- Two motor leads must leave a suction duct without letting air in.
- Datum: the rim of the duct's wall, at the middle of a notch. The wall is 1.9 mm thick at the rim and 1.98 at the notch's foot. The notch is 8 mm wide at the rim, 7.2 at its foot and 4 mm deep.
- Leads: 1.4 mm across, side by side, 2.6 mm apart. Their plugs, about 6 x 5 mm, are already fitted.
- A foam gasket is pressed down on the rim afterwards.
- Vacuum inside: 2,800 Pa. Damp air, warmth from the motor, and some vibration.
- Fitted by hand on the line; 100,000 a year.

The plugs can't pass a closed hole that grips a lead, so the leads have to go in from above. Two grooves, open at the rim, take them, and the foam gasket closes the top.

Silicone is soft enough to seal on wire and wall with little force, and it keeps its spring in the warmth. It is pressed in a mould and stripped off the ribs that form the wall's grooves.

Each lead groove is 1.2 mm wide for a 1.4 mm lead, so it grips, and 1.4 mm deep, so the lead ends level with the rim.

The body has the notch's taper and is 0.2 mm larger on each side and at the foot. Pushing it down wedges it tight. A flange on each face of the wall reaches 1 mm past the body. The space between the flanges is 1.8 mm at the rim for a wall of 1.9, and 1.94 at the notch's foot for a wall of 1.98, which adds a second seal and stops the grommet from being sucked in.

CAD program (build123d, mm):

```python
"""Lead grommet."""

import math
from build123d import *

NOTCH_W, NOTCH_H, LEAD_PITCH, MOTOR_LEAD_D = 8, 4, 2.6, 1.4  # the motor's leads leave by a notch in the rim of the duct's wall


def tan(degrees):
    return math.tan(math.radians(degrees))


def block(x0, x1, y0, y1, z0, z1, draft=0):
    """A box that has these sides at z0 and leans in toward z1."""
    lean = abs(z1 - z0) * tan(draft)
    rims = [Wire.make_polygon([(x0 + k, y0 + k, z), (x1 - k, y0 + k, z), (x1 - k, y1 - k, z), (x0 + k, y1 - k, z)]) for k, z in ((0, z0), (lean, z1))]
    return Solid.make_loft(rims, ruled=True)


half, groove = NOTCH_W / 2 + 0.2, MOTOR_LEAD_D - 0.2
with BuildPart() as grommet:
    add(block(-half, half, -1.5, 1.5, 0, -NOTCH_H - 0.2, 6))
    add([block(-half - 1, half + 1, y, y + 1.3, 0, -NOTCH_H - 1.2, 1) for y in (-2.2, 0.9)])  # a flange on each side of the wall
    with BuildSketch(Plane.XZ):
        with GridLocations(LEAD_PITCH, 0, 2, 1):
            SlotOverall(2 * MOTOR_LEAD_D, groove, rotation=90)
    extrude(amount=3, both=True, mode=Mode.SUBTRACT)

result = grommet.part
```
